- A handheld welding extruder cools its motor and electronics with a fan on the motor's own shaft. It turns at 4,660 rpm, always clockwise seen from the front.
- Air comes from behind, through a Ø48 hole in a fixed plate, and leaves sideways between the four legs of the motor frame.
- Distances count rearward from the front bearing's rear face:
  - 0: bearing inner ring, Ø12 to 17.1, and round it the fixed gear cover
  - 1 to 23: shaft, Ø11.6, knurled
  - 11: front face of the plate
  - 24: end ring of the rotor
- The fan also has to keep rotor and bearing ring 24 mm apart.
- The motor frame's legs, each 26 mm wide, stand round it on a bore of 73.9 mm.
- Fine dust gets past the inlet mats. The motor must last 1,000 hours without repair.
- We build 1,000 tools a year, with one fan each.

Seventeen blades, a disc and a long hub in one piece call for a moulding, and PA6-GF30 is stiff enough for the hub to serve as a spacer.

The disc is Ø68, which leaves 3 mm to the frame. Its rim runs at 16.6 m/s, worth 1.2 x 16.6² = 330 Pa at the very best. The blades are 7.5 mm high and stand on the disc's rear, facing the intake. They start at about Ø42, inside the plate's hole, and lean back 20°. Blades and disc each keep 1 mm from the fixed parts.

The hub is exactly 24 mm long. At the front it is Ø16.6, so it touches only the bearing's inner ring.

Only 7.5 mm of the bore, under the blades, grips the shaft, at Ø11.52 on 11.6. The rest is wider and tapered. The core pins draw out easily, and pressing the fan on takes less force than a full-length grip would.

The part in build123d (millimetres):

```python
"""Motor fan. Its hub is pressed on the shaft's knurl, and is the spacer between the rotor and the front bearing.

z points forward from the blades' rear edges; the front bearing's rear face lies at z = 10. Stations (_X) count forward along the tool.
"""

from build123d import *

PRESS = 0.02  # step of interference; the fan's seat takes four, 0.08
STACK_X = 180
FAN_X = 264
MOTOR_SPIGOT = 2
STACK_LENGTH = 66
FAN_SEAT = 11.6
BALANCE_RING = 4
FAN_D = 68
FAN_BLADE_HEIGHT = 7.5
FAN_DISC = 1.5
COVER_X = 276


def outline(points, plane=Plane.XY, radius=0):
    with BuildSketch(plane) as sketch:
        turn = sum(a[0] * b[1] - a[1] * b[0] for a, b in zip(points, [*points[1:], points[0]]))
        Polygon(*(points if turn > 0 else points[::-1]), align=None)
        if radius:
            fillet(sketch.vertices(), radius)
    return sketch.sketch


def turned(profile, mode=Mode.ADD):
    """Revolves a profile of (diameter, z) about z; it is closed along the axis, and a third number rounds a corner."""
    with BuildSketch(Plane.XZ) as section:
        add(outline([(0, profile[0][1]), *((d / 2, z) for d, z, *_ in profile if d), (0, profile[-1][1])]))
        for d, z, radius in (corner for corner in profile if len(corner) == 3):
            fillet(section.vertices().sort_by_distance((d / 2, z))[0], radius)
    return revolve(section.sketch, Axis.Z, mode=mode)


def holes(d, places, z0, z1):
    """Holes along z at places (x, y)."""
    add([Solid.make_cylinder(d / 2, z1 - z0, Plane((x, y, z0))) for x, y in places], mode=Mode.SUBTRACT)


rear, front = STACK_X + STACK_LENGTH + BALANCE_RING - FAN_X, COVER_X - MOTOR_SPIGOT - FAN_X
top, bore = FAN_BLADE_HEIGHT + FAN_DISC, FAN_SEAT - 4 * PRESS
with BuildPart() as part:
    turned([(16.2, rear), (17, FAN_BLADE_HEIGHT, 1), (FAN_D, FAN_BLADE_HEIGHT), (FAN_D, top), (17, top), (16.6, front)])
    with BuildSketch(Plane.XY.offset(FAN_BLADE_HEIGHT)):
        with PolarLocations(FAN_D / 2 - 7, 17):
            Rectangle(13, 1.4, rotation=20)
    extrude(amount=-FAN_BLADE_HEIGHT, taper=1)
    holes(bore, [(0, 0)], 0, FAN_BLADE_HEIGHT)
    turned([(12.5, rear), (12, 0)], Mode.SUBTRACT)
    turned([(12.2, FAN_BLADE_HEIGHT), (12.5, front)], Mode.SUBTRACT)

result = part.part
```
